A drone's propeller motor has an outer rotor, and this shaft carries it. Heights are above the motor's mounting face.

- Two bearings, 10 mm bore and 6 mm wide, start at 1 and at 11.5 mm.
- The rotor's aluminium bell has a 9.97 mm bore from 18.3 to 29 mm and must stay fixed on the shaft.
- The propeller's hub sits on the bell at 29 mm. It has a 13 mm centring bore 2.2 mm deep, and it is screwed to the bell, so the drive torque does not pass through the shaft.
- The propeller pulls upward with up to 49 N. That load must reach the lower bearing's inner ring from below, through a 10 × 1 mm circlip (DIN 471).
- A wave washer between the upper bearing's inner ring and the bell preloads both bearings. It pushes the rotor up with 15 N, which the circlip takes as well.
- Speed is up to 4,800 rpm.
- The bearings are shielded but not sealed, so dew and dust reach the shaft.
- Make 900 a year.

With no torque to carry, the shaft has to locate the rotor, resist rust and pass 49 + 15 = 64 N downward. Stainless 303 turns easily and stands the damp.

The shaft is 10 mm in diameter from end to end, which leaves it 0.03 mm tight in the bell. It is ground over that length, because bearings and bell both need the accurate surface.

A head 2 mm high and 12.94 mm across sits on top of the bell. It centres the propeller's hub, and it is also a stop: when the propeller pulls up, the bell pushes against the head, so thrust doesn't depend on the press fit.

The circlip's groove is 9.6 mm in diameter and 1.1 mm wide, directly under the lower bearing. Pull there is 64 / 72 = 0.9 MPa. The shaft ends 2 mm below the mounting face, with a long chamfer that leads it into the bearings.

The part in build123d (millimetres):

```python
"""Motor shaft."""

from build123d import *

LEAD_IN = 0.5
POD_PILOT_T = 1
BEARING_BORE = 10
BEARING_Z = (POD_PILOT_T, 11.5)
SEAT_Z = 29
SHAFT_HEAD_D, SHAFT_HEAD_T, SHAFT_END = 13, 2, -2
CLIP_GROOVE_D = 9.6
CLIP_GROOVE_W = 1.1


def half_section(points):
    """A closed outline of (radius, z) points, to revolve about z."""
    with BuildSketch(Plane.XZ) as outline:
        with BuildLine():
            Polyline(*points, close=True)
        make_face()
    return outline.sketch


def ring(outer, bore):
    with BuildSketch() as outline:
        Circle(outer / 2)
        Circle(bore / 2, mode=Mode.SUBTRACT)
    return outline.sketch


SHAFT_OUTSIDE = [(BEARING_BORE / 2 - LEAD_IN, SHAFT_END), (BEARING_BORE / 2, SHAFT_END + 1), (BEARING_BORE / 2, SEAT_Z), (SHAFT_HEAD_D / 2 - 0.03, SEAT_Z),
                 (SHAFT_HEAD_D / 2 - 0.03, SEAT_Z + SHAFT_HEAD_T - LEAD_IN), (SHAFT_HEAD_D / 2 - LEAD_IN, SEAT_Z + SHAFT_HEAD_T)]

with BuildPart() as shaft:
    revolve(half_section([(0, SHAFT_END), *SHAFT_OUTSIDE, (0, SEAT_Z + SHAFT_HEAD_T)]), Axis.Z)
    with BuildSketch(Plane.XY.offset(BEARING_Z[0])):
        add(ring(SHAFT_HEAD_D, CLIP_GROOVE_D))
    extrude(amount=-CLIP_GROOVE_W, mode=Mode.SUBTRACT)

result = shaft.part
```
